- Two of these close round the foot of a drone's leg and join it to the skid.
- Datum: where the two axes cross, at a right angle; Z runs up the leg.
- Leg: carbon tube, 25 mm outside, 22 mm inside, starting at Z 10.25.
- Skid: carbon tube, 16 mm outside, 14 mm inside, running through to both sides. The leg leans 14 degrees across it, and the ground lies 8.75 mm below its axis; this part should clear the ground. The drone weighs 11 kg without payload and stands on a rubber plug at each end of its two skids.
- Both tubes may be drilled sideways.
- A landing on the skid's tip, 262 mm from the leg, pushes up with 163 N. The skid must neither turn nor slide.
- Stones, wet grass, knocks.
- 600 a year, all alike if possible.

The tip landing makes 163 x 0.262 = 43 N m, and an open-bottomed shell can't hold that by grip alone. So each half has two 6 mm pegs that enter the skid 50 mm apart. The couple is 860 N, shared by both halves: 430 N a peg, or 15 MPa in shear. A third peg enters the leg at Z 28.

I mould the part in PA6-GF30, which stands knocks. Pegs, tube seats and flange all come out of one mould, and the part is symmetrical, so the same piece turned round makes the other side.

The shell is 2 mm thick and 64 mm long along the skid. It is open underneath, where a closed shell would hit the ground, and its lip ends 30 degrees below the skid's axis. At 45 degrees it would clear by only 0.2 mm, and that with no weight on the skid. Standing, each plug carries 27 N, 232 mm out from the shell, and the skid (70 GPa, 1331 mm⁴) sags by 27 x 232³ / (3 x 70 000 x 1331) = 1.2 mm: such a lip would rest on the ground. At 30 degrees, with the leg's lean, it reaches 6.9 mm down, less than the skid's own 8 mm, so the skid touches first, and it still backs the pegs. A 4 mm flange has four holes for M3 screws, above the skid and either side of the leg. A gap of 0.4 mm between the halves lets the screws close them on the leg. The skid's bore is 0.1 mm wider than its tube, so the skid is glued in as well, or it would rattle on its pegs.

CAD program (CadQuery, mm):

```python
"""Tee half."""

import math
import cadquery as cq

M3_CLEAR = 3.4
TUBE_D = 25
TUBE_WALL = 1.5
SKID_D = 16
TEE_WALL, TEE_GAP, TEE_L, TEE_H, TEE_SEAT = 2, 0.4, 64, 47, 10.25
TEE_PEG_D = 6
TEE_PEG_Z = 28
SKID_PEG_XS, SKID_PEG_REACH = (25, -25), 2  # pegs through the skid's wall keep it from levering out of the open tee
TEE_SCREWS, TEE_EAR_R, TEE_EAR_T, TEE_LIP = [(x, z) for x in (19, -19) for z in (15, 42)], 4, 4, 30  # the lip, in degrees below the skid's axis, stays above the skid's underside
TEE_FOOT, TEE_WAIST, TEE_WAIST_R = 28, 16, 6  # the flange runs out over the skid's pegs, and on from ear to ear


def polar(r, angle):
    return r * math.cos(math.radians(angle)), r * math.sin(math.radians(angle))


def rounded_outline(corners):
    """A closed outline through (x, y, corner radius)."""
    points = [c[:2] for c in corners]
    outline = cq.Sketch().polygon([*points, points[0]])
    for x, y, radius in corners:
        if radius:
            outline.reset().vertices(cq.selectors.NearestToPointSelector((x, y, 0))).fillet(radius)
    return outline.reset()


def half_section(points):
    """The section of a turned piece through (radius, z), in the XZ plane."""
    return cq.Workplane("XZ").polyline(points).close()


def tee_room(reach):
    """What the two tubes take up in the tee, run out to reach."""
    bore = TUBE_D / 2
    return (
        half_section([(0, 0), (SKID_D / 2 - 1.5, 0), (bore - 1.2, TEE_SEAT), (bore, TEE_SEAT), (bore, reach), (0, reach)])
        .revolve(360, (0, 0, 0), (0, 1, 0))
        .union(cq.Workplane("YZ").circle(SKID_D / 2 + 0.05).extrude(reach, both=True))
    )


def tee_lip_wedge(reach):
    y, z = polar(SKID_D / 2 + TEE_WALL + 0.3, -TEE_LIP)
    return (
        cq.Workplane("YZ")
        .polyline([(0, 0), (0, -reach), (y + 2, -reach), (y, z)])
        .close()
        .extrude(reach, both=True)
    )


leg, skid, r = TUBE_D / 2 + TEE_WALL, SKID_D / 2 + TEE_WALL, TEE_EAR_R
(x, low), (_, high) = TEE_SCREWS[:2]
flange = ((TEE_FOOT, 0, 0), (TEE_FOOT, skid - TEE_WALL, 0), (x + r - 1, low + r, r), (TEE_WAIST, low + r + 3, TEE_WAIST_R),
          (TEE_WAIST, high - r - 3, TEE_WAIST_R), (x + r, high - r + 1, r - 1), (x + r, high + r, r))
outline = rounded_outline([*flange, *[(-across, z, radius) for across, z, radius in reversed(flange)]])
outline = outline.push(TEE_SCREWS).circle(M3_CLEAR / 2, mode="s").reset()

ears = cq.Workplane("XZ").placeSketch(outline).extrude(-TEE_GAP / 2 - TEE_EAR_T)
half_space = cq.Workplane("XY").box(2 * TEE_L, TEE_L, 2 * TEE_L, centered=(True, False, True)).translate((0, TEE_GAP / 2, 0))
leg_peg = (
    cq.Workplane("XZ")
    .workplane(offset=TUBE_WALL - TUBE_D / 2)
    .center(0, TEE_PEG_Z)
    .circle(TEE_PEG_D / 2)
    .extrude(-TUBE_WALL - TEE_WALL / 2)
)
skid_pegs = (
    cq.Workplane("XZ")
    .workplane(offset=SKID_PEG_REACH - SKID_D / 2)
    .pushPoints([(along, 0) for along in SKID_PEG_XS])
    .circle(TEE_PEG_D / 2)
    .extrude(-SKID_PEG_REACH - TEE_WALL / 2)
)

tee = (
    half_section([(0, 0), (skid - 1, 0), (leg, TEE_SEAT - 1), (leg, TEE_H), (0, TEE_H + 0.5)])
    .revolve(360, (0, 0, 0), (0, 1, 0))
    .union(cq.Workplane("YZ").circle(skid).extrude(TEE_L / 2, both=True))
    .union(ears)
    .intersect(half_space)
    .cut(tee_room(TEE_L))
    .cut(tee_lip_wedge(TEE_L))
    .union(leg_peg)
    .union(skid_pegs)
)

result = tee
```
